Design the rotor that drives water up and out of a pool cleaner. It should move about 19 m³/h at 2,400 rpm, with 0.18 N m from the motor and 0.36 N m at peak, always in one direction.

Datum is the upper end of the upright motor shaft. The shaft is 8 mm thick, with two flats 6 mm apart over its last 13 mm, a 0.5 mm chamfer, and an M4 thread in its end. A fixed ring surrounds the rotor from 18 mm below the datum to 10 mm above. Its bore is 70 mm and widens slightly upward. The seal housing, 21.4 mm across, ends 21.5 mm below the datum; the outlet grille begins 14 mm above it.

The water is chlorinated and carries fine sand. One per robot, 20,000 a year.

Flow sets the pitch. Between a 24 mm hub and a 68 mm tip, a 62 mm pitch sweeps 28 m³/h at 2,400 rpm, so 19 leaves room for slip and back pressure. The tip clears the ring by 1 mm.

I mould it in PA6-GF30, which keeps thin blades stiff. Each of the four blades covers 70° of the circle. Seen from above they don't overlap, so a plain two-part mould can open along the shaft. Above the blades and in the gaps between them the upper half shapes the hub, which narrows upward. Under the blades only the lower half reaches it, and a hub that widened downward there too would catch that half by up to 0.14 mm a side. So there it narrows downward, from 24.1 mm across under the blades' upper ends to 23.8 mm at its lower end. The blades are about 2.4 mm thick at the hub and 2 mm at the tip.

The shaft hole has two flats and fits closely on its last 6 mm; below that it has draft. With the shaft's chamfer taken off, 0.36 N m presses there at about 14 MPa. An M4 screw clamps a 2.5 mm web onto the shaft's end, its head sunk in the hub. A ring-shaped recess from below keeps the hub's walls thin, so that it doesn't sink.

The model, in build123d:

```python
"""Impeller. Its z counts up from the hub's lower end, 15 mm below the shaft's upper end."""

import math
from build123d import *

WALL = 2.5
DRAFT = 0.6  # least draft, on ribs, bosses and bores
CUT = Mode.SUBTRACT
IMPELLER_R, BLADES, BLADE_PITCH, IMPELLER_Z = 34, 4, 62, 196
PUMP_FACE = 178
PUMP_SHAFT = 33
SHAFT_D = 8
SHAFT_FLAT = 6
FLAT_L = 13


def lean(length, angle=DRAFT):
    return length * math.tan(math.radians(angle))


def shape(points, plane=Plane.XY, radius=0):
    """A sketch of straight lines, its corners rounded."""
    face = Face(Wire.make_polygon(points))
    return plane * (face.fillet_2d(radius, face.vertices()) if radius else face)


def oblong(x0, x1, half, radius, z=0, y=0):
    return shape([(x0, y - half), (x1, y - half), (x1, y + half), (x0, y + half)], Plane.XY.offset(z), radius)


def disc(d, z=0):
    return Face(Wire.make_circle(d / 2, Plane.XY.offset(z)))


def turn(points, mode=Mode.ADD):
    """Revolves a profile of (radius, height) about z."""
    return revolve(shape(points, Plane.XZ), Axis.Z, mode=mode)


def peg(d, height, mode=Mode.ADD, angle=DRAFT):
    """A drafted boss, or a cored hole, from each location up (or down, if height is negative); d is at the location."""
    end, way = d / 2 - lean(abs(height), angle), (0 if height > 0 else 180, 0, 0)
    seat = (Align.CENTER, Align.CENTER, Align.MIN)
    if angle:
        return Cone(d / 2, end, abs(height), rotation=way, align=seat, mode=mode)
    return Cylinder(d / 2, abs(height), rotation=way, align=seat, mode=mode)


def keyed_hole(section, mouth, floor, land=6):
    """Cuts a hole that fits on a short land at its floor, and has draft from there to its mouth."""
    fit = floor + math.copysign(land, mouth - floor)
    loft([section(2 * lean(abs(mouth - fit)), mouth), section(0, fit), section(0, floor)], ruled=True, mode=CUT)


def flatted(more, z, flats=None):
    """The hole for a motor's 8 mm shaft with its two flats; flats, if given, sets the width across them."""
    play = 0.04 + more
    half = (flats or SHAFT_FLAT + play) / 2
    return (disc(SHAFT_D + play, z) & oblong(-half, half, SHAFT_D, 0, z)).face()


BLADE_SWEEP, BLADE_MID = 0.7, 9  # tangent of half the angle that a blade covers; height of its middle


def blade(under=False):
    """One twisted blade of constant pitch; with under, the room below its middle, which the lower mould half fills."""
    rise = BLADE_PITCH * math.atan(BLADE_SWEEP) / math.tau
    sections = []
    for x in (6, 10, 15, 21, 28, IMPELLER_R + 1):
        w, t = x * BLADE_SWEEP, 1.7 - x / 50
        past = 1.07 if under else 1  # that room reaches a little past the blade's ends, and widens downward
        ends = [(-w * past, BLADE_MID + rise * past), (w * past, BLADE_MID - rise * past)]
        points = [*ends, (1.35 * w, -5), (-1.35 * w, -5)] if under else [*((y, z + t) for y, z in ends), *((y, z - t) for y, z in ends[::-1])]
        sections.append(shape(points, Plane.YZ.offset(x)).outer_wire())
    return Solid.make_loft(sections)


seat, top = PUMP_FACE + PUMP_SHAFT - IMPELLER_Z, 22
with BuildPart() as impeller:
    with PolarLocations(0, BLADES):
        add(blade())
    peg(2 * IMPELLER_R, top, Mode.INTERSECT, 0)
    with BuildPart():
        turn([(0, 0), (12.2, 0), (12, top - 2), (10, top), (0, top)])
        # Under the blades the hub narrows downward, so that the lower mould half comes free
        core = Solid.make_cone(11.9 - lean(10), 11.9 + lean(20), 30, Plane.XY.offset(-10))
        with PolarLocations(0, BLADES):
            add(blade(under=True) - core, mode=CUT)
    turn([(6.6, 0), (10, 0), (9.6, top - 3), (6.9, top - 3)], CUT)
    turn([(0, 0), (7, 0), (7, seat - FLAT_L), (0, seat - FLAT_L)], CUT)
    turn([(0, 0), (2.2, 0), (2.2, seat + WALL), (4.4, seat + WALL), (4.6, top), (0, top)], CUT)
    keyed_hole(flatted, seat - FLAT_L, seat)

result = impeller.part
```
